Each side of a welding robot's forked forearm carries an open toothed belt that needs covering against spatter and fingers. Positions are from the axis of the front pulley, x forward, y up, heights from the fork's milled side.
- Rear pulley at (-328, 34). Both have 26 mm flanges and stand 17 mm high.
- Motor leads loop out of a hatch between x = -301 and -247, near y = -20, up to 21 mm high.
- Threads in the fork: M4, 9 mm deep, at (-348, -28), (-190, -32), (-55, -33) and (-55, 33).
- Flat to seal on: from x = -386 to 54; it reaches about 60 mm above and below the middle at x = -305, 52 mm at -200 and 49 mm from -80 on.
- The flat is open round both pulleys: at the rear one from x = -368 to -288 and from y = 12 to 56, at the front one 82 mm across. The rim must stand on the flat all round these openings.
- The left side is the right one turned half round the forearm.
- The cover comes off for belt service. 400 a year.

Because the two sides are turned copies, one shape fits both and one mould makes all 400. I mould it in ABS V0, which does not keep burning after a spark, and paint it white.

The lead loops set the height, not the pulleys. The crown is 24 mm high with a 2.5 mm wall, so 21.5 mm is free inside. The outline follows the tapering fork close to the edge of its flat, and the rim bears all the way round. It bears least above the rear opening, which ends at y = 56: the wall runs there from y = 55.5 to 58, so 2 of its 2.5 mm stand on the flat. The rear end is an arc of 230 mm radius, and the crown's edge is well rounded.

Everything draws in one direction, so the mould needs two halves and no slides. The sides have 4° of draft and the screw wells 1.5°. Each well is a post that stands on the fork, with a 4 mm floor under the screw head. Tightening the screw squeezes that floor and does not bend the crown.

CAD program (CadQuery, mm):

```python
"""Belt cover. Its x starts 640 behind the front pulley's axis; y and z are the brief's y and height."""

import math
import cadquery as cq

FOREARM_L = 640  # x of the front pulley's axis
CLEAR = {3: 3.4, 4: 4.5, 5: 5.5, 6: 6.6, 8: 9, 10: 11, 12: 13.5, 16: 18}  # ISO 273 hole
DRAFT = 1.5
SLOPE = math.tan(math.radians(DRAFT))
COVER_H, COVER_MID, COVER_END_R = 24, 488, 230  # the belt cover's rear end is an arc about its middle
BELT_COVER_ROWS = [(250, -46, 58), (345, -50, 58), (440, -49, 51), (560, -48, 48), (FOREARM_L + 49, -49, 49)]
BELT_COVER_SCREWS = [(292, -28), (450, -32), (585, -33), (585, 33)]


def section(x, y0, y1, z1, mid, slope, power=8):
    """The outline across X at x: y0 to y1 wide at height mid, up to z1 high. power: 2 an ellipse, 8 nearly square. The sides lean in from mid by slope, the draft."""
    y, half, high = (y0 + y1) / 2, (y1 - y0) / 2, z1 - mid
    lean = min(slope * high, 0.6 * half)
    turns = [k * math.pi / 400 for k in range(401)]
    rise = [abs(math.sin(t)) ** (2 / power) if 0 < k < 400 else 0 for k, t in enumerate(turns)]
    fine = [
        cq.Vector(x, y + (half - lean * r) * math.copysign(abs(math.cos(t)) ** (2 / power), math.cos(t)), mid + high * r)
        for t, r in zip(turns, rise)
    ]
    run = [0]
    for a, b in zip(fine, fine[1:]):
        run.append(run[-1] + (b - a).Length)
    points, i = [fine[0]], 0
    for k in range(1, 12):
        s = run[-1] * k / 12
        while run[i + 1] <= s:
            i += 1
        points.append(fine[i] + (fine[i + 1] - fine[i]) * ((s - run[i]) / (run[i + 1] - run[i])))
    points.append(fine[-1])
    ways = [cq.Vector(0, -lean, way * high).normalized() * (run[-1] / 12) for way in (1, -1)]
    arch = cq.Edge.makeSpline(points, tangents=ways, parameters=list(range(13)), scale=False)
    base = cq.Edge.makeLine(cq.Vector(x, y0, mid), cq.Vector(x, y1, mid))
    return cq.Wire.assembleEdges([arch, base])


def rounded(row, depth):
    """Rows that close the front end over depth: a barrel about z, which narrows at its tip, for draft."""
    x, y0, y1, z1 = row
    y, out = (y0 + y1) / 2, []
    for f in (1, 0.99, 0.97, 0.93, 0.87, 0.8, 0.7, 0.6, 0.5, 0.4, 0.3, 0.2, 0.12):
        fz = 1 - (1 - f) ** 4 * 1.3
        out.append((x - depth * (1 - math.sqrt(1 - f * f)), y + (y0 - y) * f, y + (y1 - y) * f, z1 * fz))
    return out


def even(rows):
    """Rows at even steps, on curves that pass through the given ones and never overshoot them: a loft through uneven sections bulges."""
    steps = [math.hypot(b[0] - a[0], max(abs(v - u) for u, v in zip(a[1:], b[1:]))) for a, b in zip(rows, rows[1:])]
    rates = [[(v - u) / h for u, v in zip(a, b)] for a, b, h in zip(rows, rows[1:], steps)]
    slopes = [
        rates[0],
        *([2 * p * q / (p + q) if p * q > 0 else 0 for p, q in zip(a, b)] for a, b in zip(rates, rates[1:])),
        rates[-1],
    ]
    out, count = [], min(max(round(sum(steps) / 15), 20), 40)
    for i in range(count):
        s, k = i * sum(steps) / (count - 1), 0
        while k < len(steps) - 1 and s > steps[k]:
            s, k = s - steps[k], k + 1
        t, h = s / steps[k], steps[k]
        out.append(tuple(
            (1 + 2 * t) * (1 - t) ** 2 * a + t * (1 - t) ** 2 * h * p + t * t * (3 - 2 * t) * b + t * t * (t - 1) * h * q
            for a, b, p, q in zip(rows[k], rows[k + 1], slopes[k], slopes[k + 1])
        ))
    return out


def laid(wall):
    rows = [(*row, COVER_H + 2) for row in BELT_COVER_ROWS]
    if wall:
        inner = []
        for k, (x, y0, y1, z1) in enumerate(rows):
            a, b = rows[max(k - 1, 0)], rows[min(k + 1, len(rows) - 1)]
            in0, in1 = (wall * math.hypot(1, (b[i] - a[i]) / (b[0] - a[0])) for i in (1, 2))
            inner.append((x, y0 + in0, y1 - in1, z1 - wall))
        rows = inner
        rows[0] = (rows[0][0] - 1, *rows[0][1:])
    tip = (rows[-1][0] - wall, *rows[-1][1:])
    return even(rows[:-1] + rounded(tip, 49 - wall))


def body(wall=0.0, draft=4):
    """A smooth solid along X through the cover's rows, closed at the front.
    With wall: the room inside, which runs past the open rear end and reaches 1 below the rim."""
    rows, mid = laid(wall), -1 if wall else 0
    sections = []
    for k, row in enumerate(rows):
        a, b = rows[max(k - 1, 0)], rows[min(k + 1, len(rows) - 1)]
        steep = min(math.hypot(1, max(abs(b[1] - a[1]), abs(b[2] - a[2])) / (b[0] - a[0])), 4)
        sections.append(section(*row, mid, math.tan(math.radians(draft)) * steep))
    return cq.Workplane(obj=cq.Solid.makeLoft(sections))


COVER_SEAT = 4  # height of the screw heads over the cover's rim


def belt_cover_form(wall=0.0):
    r, top = COVER_END_R - wall, COVER_H - wall
    crown = (
        cq.Workplane("XZ", origin=(COVER_MID, 7, 0))
        .polyline([(0, -2), (r, -2), (r - 3, top), (0, top)])
        .close()
        .revolve(360, (0, 0, 0), (0, 1, 0))
        .faces(">Z")
        .edges()
        .fillet(14 - wall)
    )
    return body(wall).intersect(crown)


def cover_posts(d, z0, z1):
    """Cones at the screws, d across at z0 and widening upward."""
    cone = cq.Solid.makeCone(d / 2, d / 2 + SLOPE * (z1 - z0), z1 - z0)
    return (
        cq.Workplane("XY", origin=(0, 0, z0))
        .pushPoints(BELT_COVER_SCREWS)
        .eachpoint(lambda loc: cone.moved(loc), True)
    )


def belt_cover_skin():
    return belt_cover_form().cut(cover_posts(8, COVER_SEAT, 30))


def belt_cover_room():
    holes = (
        cq.Workplane("XY", origin=(0, 0, -1))
        .pushPoints(BELT_COVER_SCREWS)
        .circle(CLEAR[4] / 2)
        .extrude(COVER_SEAT + 2)
    )
    return belt_cover_form(2.5).cut(cover_posts(12, 0, 30)).union(holes)


result = belt_cover_skin().cut(belt_cover_room())
```
